- Keeps neighbouring balls apart in the slewing bearing of an AGV's steering, so that they don't rub on each other.
- Balls: 12 mm diameter, 14.74 mm from centre to centre, on a 191 mm circle.
- Track: a groove about 12.2 mm across, half in each ring.
- It enters through a 13 mm round hole, like the balls, and is pushed round the track.
- Load: only the light push between balls as they roll; steering turns at up to 70°/s, to and fro.
- Environment: grease, 5 to 40 °C.
- 39 per bearing, 15,600 a year.

At 15,600 a year a moulding is the cheap way, and acetal slides well on steel in grease.

The free gap between two balls is only 14.74 − 12 = 2.74 mm, too thin for a disc that must not tip. So the spacer is 6.4 mm long and hollowed at both ends to reach round the balls. The hollows have a 6.1 mm radius against the ball's 6.0, and leave 0.05 mm of play at each side along the row.

The outside is 10.4 mm. With the balls evenly spaced and the spacer shifted sideways by its 0.09 mm of play, that leaves about 0.5 mm to the groove, so the balls alone carry load, and it passes the 13 mm hole easily. The rims come out about 0.7 mm thick.

A 3 mm hole through the middle lets grease pass from ball to ball. The outside tapers by 0.06 mm a side from the middle to each end, about 1°, so the mould parts at mid-length. The piece is the same both ways round, but the 13 mm hole also lets it in crosswise, with its hollows facing away from the balls. It then takes 10.4 mm of the row instead of 2.6, and the last ball won't go in, as the whole row has only about 4.4 mm to spare. So the hollows must be turned to the balls as it goes in.

The model, in FreeCAD:

```python
"""Ball spacer."""

import math
import FreeCAD as App
import Part
from FreeCAD import Vector

BALLS = 41
BALL_CIRCLE = 191
CLOSING_ANGLE = 7.35  # the last ball closes the row at the filler hole, without spacers
BALL_PITCH = (360 - 2 * CLOSING_ANGLE) / (BALLS - 2)
SPACER_D, SPACER_L, SPACER_CUP = 10.4, 6.4, 6.1


def section(corners):
    """Half section for a revolve about z. A corner is (diameter, z)."""
    points = [Vector(d / 2, 0, z) for d, z in corners]
    return Part.Face(Part.makePolygon(points + points[:1]))


SPACER_DRAFT, SPACER_HOLE = 0.06, 3
BALL_GAP = BALL_CIRCLE * math.sin(math.radians(BALL_PITCH / 2))  # centre to centre

end = SPACER_D - 2 * SPACER_DRAFT
spacer = section([(SPACER_HOLE, -SPACER_L / 2), (end, -SPACER_L / 2), (SPACER_D, 0), (end, SPACER_L / 2), (SPACER_HOLE, SPACER_L / 2)]).revolve(Vector(0, 0, 0), Vector(0, 0, 1), 360)
for z in (-BALL_GAP / 2 - 0.05, BALL_GAP / 2 + 0.05):
    spacer = spacer.cut(Part.makeSphere(SPACER_CUP, Vector(0, 0, z)))

result = spacer
Part.show(result)
```
